A pool robot's pump needs a rotor that drives at least 10 m³ of water an hour straight up through a round duct. The duct's bore is 60 mm and narrows upward by 0.7 mm. The motor below turns clockwise, seen from above, at 3,000 rpm with 0.125 N m, or 0.17 N m at most.

Its 8 mm shaft has one flat, which leaves 7 mm across and runs for 14.5 mm. Above the flat come an M6 thread, a washer and a nut. Fine filters stand upstream, so only silt gets through, but the water is chlorinated or salted and can be warm. One goes into each of 20,000 robots a year.

Much flow at little pressure calls for an axial screw. It is 58 mm across, which leaves 0.8 to 1 mm to the duct over most of its height. Glass-filled polypropylene is stiff enough to keep that gap and does not corrode.

Four blades rise 12 mm over 71° each, a pitch of 12 × 360 / 71 = 61 mm a turn. The ring between hub and tip is 2,465 mm², so at 50 turns a second the screw would advance 27 m³/h without slip. The target is little more than a third of that, which leaves the rest for the filters' resistance. The real flow has to be tested.

Each blade covers 71° of its 90°, so none hides another from above. Two mould halves meet along the blades and no slides are needed.

The hub is 15 mm in diameter and 15 mm high, 0.5 mm more than the flat, so the washer presses on the hub and not on the shaft's shoulder. Its bore has the matching flat, snug at the upper end, and takes the torque, so the nut only clamps.

The part in build123d (millimetres):

```python
"""Impeller."""

import math
from build123d import *

DRAFT = 1
FINE_DRAFT = 0.6  # ribs, seats and deep walls
SHUT_OFF = 3.5  # edges along which the halves of a mould shut on each other
UP = (0, 0, 1)
DOWN = (0, 0, -1)
SHAFT_D = 8
SHAFT_FLAT = 7
IMPELLER_D, IMPELLER_HUB_D, BLADES, BLADE_T, IMPELLER_H, BLADE_RISE = 58, 15, 4, 2, 15, 12


def tan(degrees):
    return math.tan(math.radians(degrees))


def peg(at, way, d, length, draft=DRAFT):
    """A round boss or core pin: d across at `at`, widening by the draft along `way`."""
    plane = Plane(origin=at, z_dir=way)
    if not draft:
        return Solid.make_cylinder(d / 2, length, plane)
    return Solid.make_cone(d / 2, d / 2 + length * tan(draft), length, plane)


def rib(x, y, z, way, draft=FINE_DRAFT):
    """A rib that points along `way`; it has the box's size at its tip and widens to its root."""
    spans = [sorted(pair) for pair in (x, y, z)]
    k = [abs(v) for v in way].index(1)
    root, tip = spans[k] if way[k] > 0 else spans[k][::-1]
    (a0, a1), (b0, b1) = (span for i, span in enumerate(spans) if i != k)

    def end(level, grow):
        corners = [[a0 - grow, b0 - grow], [a1 + grow, b0 - grow], [a1 + grow, b1 + grow], [a0 - grow, b1 + grow]]
        return Wire.make_polygon([(*c[:k], level, *c[k:]) for c in corners])

    return Solid.make_loft([end(root, abs(tip - root) * tan(draft)), end(tip, 0)], ruled=True)


def only(*shapes, less=()):
    """What the shapes have in common, less some others."""
    common = shapes[0]
    for shape in shapes[1:]:
        common = Compound((common & shape).solids())
    return Compound(common.cut(*less).solids()) if less else common


def flat_bore(mouth, end, play=0.02):
    """The room for a motor shaft with its flat; it is snug at its far end."""
    flat = rib((-9, SHAFT_FLAT - SHAFT_D / 2 + play), (-9, 9), (mouth, end), UP, 0.55)
    return only(peg((0, 0, end), DOWN, SHAFT_D + 2 * play, end - mouth, 0.55), flat)


def blade_section(radius, half_chord, low, high, flare):
    """A blade's cross-section at one radius, between two heights over its mean line."""
    middle = IMPELLER_H / 2 + 0.5
    front, rear = middle - BLADE_RISE / 2, middle + BLADE_RISE / 2
    return Wire.make_polygon([(radius, -half_chord, front + low), (radius, half_chord + flare, rear + low), (radius, half_chord, rear + high), (radius, -half_chord, front + high)])


def blade(low, high, flare=0):
    return Solid.make_loft([blade_section(5.6, 3.8, low, high, flare), blade_section(IMPELLER_D / 2 + 0.5, 21, low, high, flare)], ruled=True)


def under_blades():
    depth = IMPELLER_H + 2
    return [blade(-depth, 0, depth * tan(SHUT_OFF)).rotate(Axis.Z, 360 * k / BLADES) for k in range(BLADES)]


with BuildPart() as impeller:
    add(peg((0, 0, IMPELLER_H), DOWN, IMPELLER_HUB_D, IMPELLER_H, FINE_DRAFT))
    add(under_blades(), mode=Mode.SUBTRACT)  # there the hub's draft runs the other way
    add(peg((0, 0, IMPELLER_H), DOWN, IMPELLER_HUB_D, IMPELLER_H, -FINE_DRAFT))
    with PolarLocations(0, BLADES):
        add(blade(-BLADE_T / 2, BLADE_T / 2))
    add(peg((0, 0, -1), UP, IMPELLER_D, IMPELLER_H + 2, 0), mode=Mode.INTERSECT)
    add(flat_bore(0, IMPELLER_H), mode=Mode.SUBTRACT)

result = impeller.part
```
